A drone's parcel box, 164 mm wide inside, has an open rear end closed by a flat door, and the top of that opening needs something for the door to seal and lock against. Measured from the roof's underside above the box's rear edge, y aft and z up: the roof has M3 screws at x = ±50, y = 10; the door's inner face stops at y = 1.3 with 2 mm of foam on it; and the lock's cam turns about z = −33, reaches 30 mm and has its door-side face at y = −13.7. A parcel 110 mm high must pass beneath, in a box 136 high inside; 60 a year, in rain.

Three faces are wanted, one to screw to the roof, one for the seal and one for the cam, and a strip with two bends supplies them. It is 1 mm 5052 sheet, laser cut and folded.

The upper flange runs 15 mm aft under the roof, where its screws can be reached from outside the box. The web drops 12 mm, flush with the box's rear edge, and the door squeezes its foam from 2 to 1.3 mm against it. The lower leg runs forward to y = −13.6, which leaves the cam 0.1 mm to turn in behind it. The cam pulls on the leg's edge, in the plane of the sheet, where thin metal is stiff.

A height of 12 mm leaves 124 mm for the parcel. The header is 163.6 mm wide, so it slips between the box's walls with 0.2 mm at each end.

The part in CadQuery (millimetres):

```python
"""Door header. The door's seal lies on its web, and the lock's cam turns in behind its lower leg; the origin is on the roof, over the box's rear edge"""

import cadquery as cq

CLEAR = {2.5: 2.9, 3: 3.4, 4: 4.5}  # clearance holes, ISO 273
CORNER_GAP = 0.2
HATCH_SCREWS = [(50, 121), (-50, 121)]
BOX_W = 166
BOX_L = 222
BOX_T = 1
DOOR_T = 1.2
DOOR_GAP = 1.3
LOCK_L = 16
HEADER_H, HEADER_FLANGE = 12, 15

HEADER_W = BOX_W - 2 * BOX_T - 2 * CORNER_GAP
HEADER_RETURN = LOCK_L + 0.1 - DOOR_T - DOOR_GAP

t = BOX_T

# a strip t thick, bent square with an inside radius of t
part = (
    cq.Workplane("YZ")
    .moveTo(HEADER_FLANGE, 0)
    .lineTo(t, 0)
    .tangentArcPoint((-t, -2 * t), relative=False)
    .lineTo(-t, 2 * t - HEADER_H)
    .tangentArcPoint((-2 * t, t - HEADER_H), relative=False)
    .lineTo(-HEADER_RETURN, t - HEADER_H)
    .lineTo(-HEADER_RETURN, -HEADER_H)
    .lineTo(-2 * t, -HEADER_H)
    .tangentArcPoint((0, 2 * t - HEADER_H), relative=False)
    .lineTo(0, -2 * t)
    .tangentArcPoint((t, -t), relative=False)
    .lineTo(HEADER_FLANGE, -t)
    .close()
    .extrude(HEADER_W / 2, both=True)
)

result = (
    part.copyWorkplane(cq.Workplane("XY"))
    .pushPoints([(x, y - BOX_L / 2) for x, y in HATCH_SCREWS])
    .hole(CLEAR[3], t)
)
```
